Inside the wrist's tilt axis runs a short shaft that takes the drive for the tool's rotation from a hypoid ring gear to a mitre gear.

Lengths are from the arm's centre plane, outward. The mitre gear's bore (9 mm, 3 mm keyway) reaches from 53 to 64, and its teeth begin at 51.1. A 0.5 mm shim behind the gear sets its mesh; its teeth pull at a mean radius of 10.6 mm, 53.6 from the plane. Two angular-contact bearings of 12 mm bore sit at 66 to 74 and 80 to 88, with a spacer between their inner rings. After a 0.5 mm shim, the ring gear (bore 12, 4 mm keyway) follows from 88.5 to 104.6, and is clamped from outside by an M4 screw and a washer that spans its bore.

Peak torque is 10 N m, reversing, and play would show at the tool. It all runs in oil. 1,500 a year, please.

Reversing torque and no play rule out a sliding fit with a key alone. The mitre gear's seat is ground to 9.02 mm for a press fit. Its 0.02 mm of interference holds about 20 N m at a friction of 0.1, twice the peak, and a key backs it up.

A 15 mm collar, 1.5 mm wide, separates the shim from the first bearing. From there one ground 12 mm diameter carries both bearings and the ring gear. It stops 0.5 mm short of the gear's face, so the washer clamps the gear and not the shaft.

The ring gear slides on over its key, so that its shim can be chosen with the gear on dry. The screw's 4 kN or so, at a friction of 0.1 and a mean radius of 7.3 mm, hold only about 3 of the 10 N m, and the key's play would show at each reversal. Once its shim is chosen, the gear therefore goes on with retaining compound, and is clamped before that sets: some 530 mm² of seat at 10 MPa and 6 mm radius hold about 32 N m, and the key backs them up. The compound is spread in the gear's bore, where the shaft pushes the surplus outward, off the bearing. The gear then comes off again only with heat.

The weakest section is the 9 mm end at its keyseat, about 7.2 mm of sound core. At the peak it sees 16 × 10,000/(π × 7.2³) = 136 MPa in torsion. The teeth pull with 940 N, 9 mm away, which adds about 230 MPa in bending. Tempered 42CrMo4 takes both. The shaft is turned from bar, then its keyseats are milled.

The part in build123d (millimetres):

```python
"""Cross shaft."""

import math
from dataclasses import dataclass, replace
from build123d import *

LEAD = 0.5
PITCH = {3: 0.5, 4: 0.7, 5: 0.8, 6: 1.0, 8: 1.25, 10: 1.5, 16: 2.0}
CLEARANCE = {3: 3.4, 4: 4.5, 5: 5.5, 6: 6.6, 8: 9, 10: 11, 16: 18}
COUNTERBORE = {3: 6.5, 4: 8, 5: 10, 6: 11, 8: 14, 10: 17.5, 16: 32}
SHIM = 0.5  # picked in steps of 0.02 to set a mesh, or to clamp a bearing's ring by 0.02
WAYS = {"+X": Vector(1, 0, 0), "-X": Vector(-1, 0, 0), "+Y": Vector(0, 1, 0), "-Y": Vector(0, -1, 0), "+Z": Vector(0, 0, 1), "-Z": Vector(0, 0, -1)}


def spot(way, level, u, v):
    return {"X": Vector(level, u, v), "Y": Vector(u, level, v), "Z": Vector(u, v, level)}[way[-1]]


def rectangle(u0, u1, v0, v1, radius=0):
    return [(u0, v0, radius), (u1, v0, radius), (u1, v1, radius), (u0, v1, radius)]


def along(way, at, spin=0):
    """The place of a piece whose z axis points that way."""
    return Location(Plane(at, x_dir=WAYS["+Y" if way[1] == "X" else "+X"], z_dir=WAYS[way])) * Rot(0, 0, spin)


@dataclass(frozen=True)
class Holes:
    """Holes that open toward way. sink: diameter and height of a counterbore or spot face above the mouths."""

    way: str
    mouths: tuple
    d: float
    depth: float
    kind: str = "drilled"
    through: bool = False
    sink: tuple = ()
    fine: float = 0

    @property
    def pitch(self):
        return self.fine or PITCH[self.d]

    @property
    def drill(self):
        return self.d if self.kind == "drilled" else round((self.d - (0.2 if self.kind == "reamed" else self.pitch)) * 20) / 20

    @property
    def drilled_depth(self):
        return self.depth + (0 if self.through or self.kind == "drilled" else 1 if self.kind == "reamed" else 2 * self.pitch)

    def within(self, place):
        """The same holes in the coordinates of a piece that stands at place."""
        back = place.inverse()
        way = (back * Pos(WAYS[self.way])).position - back.position
        return replace(self, way=max(WAYS, key=lambda w: WAYS[w].dot(way)), mouths=tuple((back * Pos(m)).position for m in self.mouths))

    def threads(self):
        return [{"male": False, "d": self.d, "pitch": self.pitch, "from": list(m), "to": list(m - WAYS[self.way] * self.depth)} for m in self.mouths]

    def cutters(self):
        top = self.sink[1] if self.sink else 0
        corners = [(0, top), *([(self.sink[0] / 2, top), (self.sink[0] / 2, 0)] if self.sink else []), (self.d / 2, 0), (self.d / 2, -self.depth)]
        if self.through:
            corners.append((0, -self.depth))
        else:
            if self.kind != "drilled":
                corners += [(self.drill / 2, -self.depth), (self.drill / 2, -self.drilled_depth)]
            corners.append((0, -self.drilled_depth - self.drill / 2 / math.tan(math.radians(70))))
        cutter = revolved(corners)
        return [along(self.way, m) * cutter for m in self.mouths]


@dataclass(frozen=True)
class Bolts:
    """Screws across a joint, heads toward way. grip: from the joint up to the heads; wall: how thick the tapped piece is, if tapped through."""

    way: str
    joint: tuple
    d: int
    length: float
    grip: float
    sink: float = 0
    wall: float = 0
    head: str = "ISO4762"

    @property
    def heads(self):
        return tuple(p + WAYS[self.way] * self.grip for p in self.joint)

    @property
    def clear(self):
        return Holes(self.way, self.heads, CLEARANCE[self.d], self.grip, through=True, sink=(COUNTERBORE[self.d], self.sink) if self.sink else ())

    @property
    def tapped(self):
        return Holes(self.way, self.joint, self.d, self.wall or math.ceil(self.length - self.grip + 1.5 * PITCH[self.d]), "tapped", through=bool(self.wall))


@dataclass(frozen=True)
class Pocket:
    """A face or pocket that opens toward way, from the level top down to floor."""

    way: str
    corners: list
    floor: float
    top: float

    def cutters(self):
        return [prism(self.way, self.corners, self.floor, self.top)]


@dataclass(frozen=True)
class Turned:
    """A round piece from z = start upward, as steps (diameter, up to z), or (diameter, up to z, diameter there) for a cone. Edges are chamfered by lead, but for those on the diameter sharp."""

    start: float
    outside: list
    inside: list = ()
    lead: float = LEAD
    sharp: float = 0

    @property
    def end(self):
        return self.outside[-1][1]

    def side(self, steps):
        corners, z = [], self.start
        for d, to, *cone in steps:
            corners += [c for c in ((d / 2, z), ((cone or [d])[0] / 2, to)) if c not in corners[-1:]]
            z = to
        return corners

    @property
    def corners(self):
        plain = self.side(self.outside) + self.side(self.inside or [(0, self.end)])[::-1]
        corners = []
        for before, here, after in zip(plain[-1:] + plain, plain, plain[1:] + plain[:1]):
            back, on = Vector(before) - Vector(here), Vector(after) - Vector(here)
            size = min(self.lead, 0.4 * back.length, 0.4 * on.length)
            if 2 * here[0] not in (0, self.sharp) and size >= 0.25 and on.normalized().cross(back.normalized()).Z > 0.99:
                corners += [tuple(Vector(here) + way.normalized() * size)[:2] for way in (back, on)]
            else:
                corners.append(here)
        return corners


def outline(corners):
    """A face in XY through corners (u, v) or (u, v, radius)."""
    points = [Vector(*c[:2]) for c in corners]
    turns = []
    for k, here in enumerate(points):
        back, on = (points[k - 1] - here).normalized(), (points[(k + 1) % len(points)] - here).normalized()
        radius, half = corners[k][2] if len(corners[k]) > 2 else 0, math.radians(back.get_angle(on)) / 2
        if radius:
            turns.append((here + back * (radius / math.tan(half)), here + (back + on).normalized() * (radius / math.sin(half) - radius), here + on * (radius / math.tan(half))))
        else:
            turns.append((here,))
    edges = []
    for turn, following in zip(turns, turns[1:] + turns[:1]):
        if len(turn) > 1:
            edges.append(Edge.make_three_point_arc(*turn))
        if (following[0] - turn[-1]).length > 1e-6:
            edges.append(Edge.make_line(turn[-1], following[0]))
    return Face(Wire(edges))


def plane_across(way, level):
    return {"X": Plane.YZ.offset(level), "Y": Plane.XZ.offset(-level), "Z": Plane.XY.offset(level)}[way[-1]]


def section(way, level, corners):
    return plane_across(way, level) * outline(corners)


def prism(way, corners, a, b):
    return Solid.extrude(section(way, a, corners), spot(way, b - a, 0, 0))


def revolved(corners, angle=360):
    """An outline (radius, z) turned about z."""
    return Solid.revolve(Plane.XZ * outline(corners), angle, Axis.Z)


def machine(*features):
    """Cuts the features from the piece that is being built."""
    add([cutter for feature in features for cutter in feature.cutters()], mode=Mode.SUBTRACT)


def turn(shape):
    """Adds a round piece to the piece that is being built."""
    revolve(Plane.XZ * outline(shape.corners), Axis.Z)


CROSS_BEARING = (12, 28, 8)
WHEEL_WASHER = Turned(0, [(15, 3)], [(CLEARANCE[4], 3)], 0)  # it spans the ring gear's bore, and carries the preload and the teeth's thrust
WHEEL_BOLT = Bolts("-Z", (Vector(0, 0, 0.5),), 4, 12, WHEEL_WASHER.end + 0.5, head="ISO7380")
WRIST_PINION_HEAD = (5.5, 82, 100)
HYPOID_PLAY = 0.1  # between a pinion's pitch face and its ring's, for the shims to take up
J6_PINION_AT = (-92, 21)
IDLER_Y = -43
CROSS_BEARING_Z = (66, 80)
J6_RING_Z = -J6_PINION_AT[0] + WRIST_PINION_HEAD[0] + HYPOID_PLAY
J6_RING_END = J6_RING_Z + 7
MITRE_BACK = 21
MITRE_BORE = 9
MITRE_PRESS = 0.02
MITRE_KEY_SEAT = Pocket("+X", rectangle(-1.5, 1.5, 11.5, 19.5, 1.5), MITRE_BORE / 2 - 1.8, MITRE_BORE / 2 + 0.1)
CROSS_SHAFT = Turned(52, [(MITRE_BORE + MITRE_PRESS, MITRE_BACK - IDLER_Y + SHIM), (15, CROSS_BEARING_Z[0]), (CROSS_BEARING[0], J6_RING_END - 0.5)], lead=0.3)
CROSS_KEY_SEAT = Pocket("+X", rectangle(-2, 2, 90.5, 102.5, 2), 3.5, 6)  # the ring gear goes on with retaining compound, which this key backs up
CROSS_MITRE_SEAT = replace(MITRE_KEY_SEAT, corners=[(y, z - IDLER_Y, r) for y, z, r in MITRE_KEY_SEAT.corners])
CROSS_BOLT = Bolts("+Z", (Vector(0, 0, CROSS_SHAFT.end),), 4, 12, WHEEL_BOLT.grip, head="ISO7380")

with BuildPart() as shaft:
    turn(CROSS_SHAFT)
    machine(CROSS_KEY_SEAT, CROSS_MITRE_SEAT, CROSS_BOLT.tapped)

result = shaft.part
```
